- Drive wheel body of a robotic lawn mower; 120,000 a year.
- Distances run outward along the axle from plane A, the wheel's inner side.
- Shaft: 11.95 mm round, with two flats 9 mm across from 6 to 26.6 mm. It has a shoulder where the flats begin, and an M8 thread with nut and 24 mm washer beyond them.
- Fixed bearing housing: a 28 mm nose that reaches 5 mm past A.
- Tyre: soft elastomer, moulded onto the body afterwards, 193 mm inside. It spans 0 to 44 mm and may fold over the outer edge.
- Hub cover: 174 mm across, put in from outside onto a seat at 27 mm. Four snap hooks at 30°, 120°, 210° and 300°, each 7.6° wide, reach a radius of 88.2 mm and catch 3.7 mm below the seat.
- Loads: 150 N in a bump, 6 N m peak torque.
- Outdoors, with mud, fertiliser and frost.

The hardest-worked spot is the bore, where plastic takes the torque from two narrow flats. They are 7.9 mm wide and bear over about 20 mm. At 6 N m the pressure at their edges is 6000 × 1.5 / (20 × 3.93²) = 29 MPa, which glass-filled polypropylene bears. It also shrugs off water and fertiliser.

The hub is therefore 21 mm long, from 6 to 27, and the nut, tightened lightly, clamps it against the shaft's small shoulder. A 33 mm recess on the inner side clears the bearing housing.

A 3.5 mm web carries the cover's seat. Four slots let the hooks through to catch behind it. Under the web run 24 radial ribs, of which 12 reach the hub, and three ring ribs.

The rim is 193 mm across and about 3 mm thick, and ends at 41, so that the tyre can fold over its edge. All ribs open toward the mower, so the mould needs no slides.

The model, in CadQuery:

```python
"""Wheel."""

from math import radians, tan
import cadquery as cq

DRAFT, RIB_DRAFT = 1, 0.6
SHAFT_D = 11.95
SHAFT_FLATS = 9
WHEEL_W = 44
RIM_R = 96.5
WEB_Z = (23.5, 27)
COVER_R = 87
HOOKS = 4
HOOK_AT = 30
SPOKES = 24
HUB_BACK = 6  # the hub begins here, 1 mm clear of the housing's nose


def ribs(start, end, z0, z1, thick, first, count):
    """Radial ribs from radius start to end, rooted at z0, the first one at the angle first."""
    inset = abs(z1 - z0) * tan(radians(RIB_DRAFT))
    rib = (
        cq.Workplane("XY", origin=(0, 0, z0))
        .rect(end - start, thick)
        .workplane(offset=z1 - z0)
        .rect(end - start - 2 * inset, thick - 2 * inset)
        .loft(ruled=True)
        .val()
    )
    return (
        cq.Workplane("XY")
        .polarArray((start + end) / 2, first, 360, count)
        .eachpoint(lambda loc: rib.moved(loc))
    )


def turned(profile, angle=360):
    """A solid of revolution about the Z axis, from points (radius, z)."""
    return cq.Workplane("XZ").polyline(profile).close().revolve(angle, (0, 0), (0, 1))


low, high = WEB_Z
top, step = WHEEL_W - 3, COVER_R + 0.5
pitch = 360 / SPOKES

wheel = turned([
    (0, 0), (9, 0), (9.4, low), (step + 2.6, low), (step + 2.9, top - 3), (RIM_R - 3.6, top - 3),
    (RIM_R - 3.1, 0), (RIM_R, 0), (RIM_R - 0.5, top), (step + 0.3, top), (step, high), (0, high),
])

# spokes, long and short by turns, and the ribs inside the rim
wheel = wheel.union(ribs(29, RIM_R - 2, low + 1, 1.5, 2.8, pitch / 2, SPOKES // 2))
wheel = wheel.union(ribs(8.5, RIM_R - 2, low + 1, 1.5, 2.8, pitch * 1.5, SPOKES // 2))
wheel = wheel.union(ribs(step + 1.2, RIM_R - 1.8, top - 2, low - 0.5, 3.2, pitch / 2, SPOKES))

# ring ribs
root, tip = 1.4, 1.4 - (low + 1 - 2.5) * tan(radians(RIB_DRAFT))
for r in (29, 51, 73):
    wheel = wheel.union(turned([(r - tip, 2.5), (r + tip, 2.5), (r + root, low + 1), (r - root, low + 1)]))

# room for the housing's nose
nose_r = 33 / 2
wheel = wheel.cut(turned([
    (0, -1), (nose_r, -1), (nose_r - (HUB_BACK + 1) * tan(radians(DRAFT)), HUB_BACK), (0, HUB_BACK),
]))

# shaft hole with two flats
bore = cq.Workplane("XY", origin=(0, 0, -1)).circle((SHAFT_D + 0.15) / 2).extrude(high + 2)
flats = cq.Workplane("XY", origin=(0, 0, -1)).rect(SHAFT_FLATS + 0.1, 2 * SHAFT_D).extrude(high + 2)
wheel = wheel.cut(bore.intersect(flats))

# slots for the cover's hooks
slot = turned([(step - 4, low - 1), (step, low - 1), (step, high + 1), (step - 4, high + 1)], 10)
for k in range(HOOKS):
    wheel = wheel.cut(slot.rotate((0, 0, 0), (0, 0, 1), 90 * k + HOOK_AT - 5))

result = wheel
```
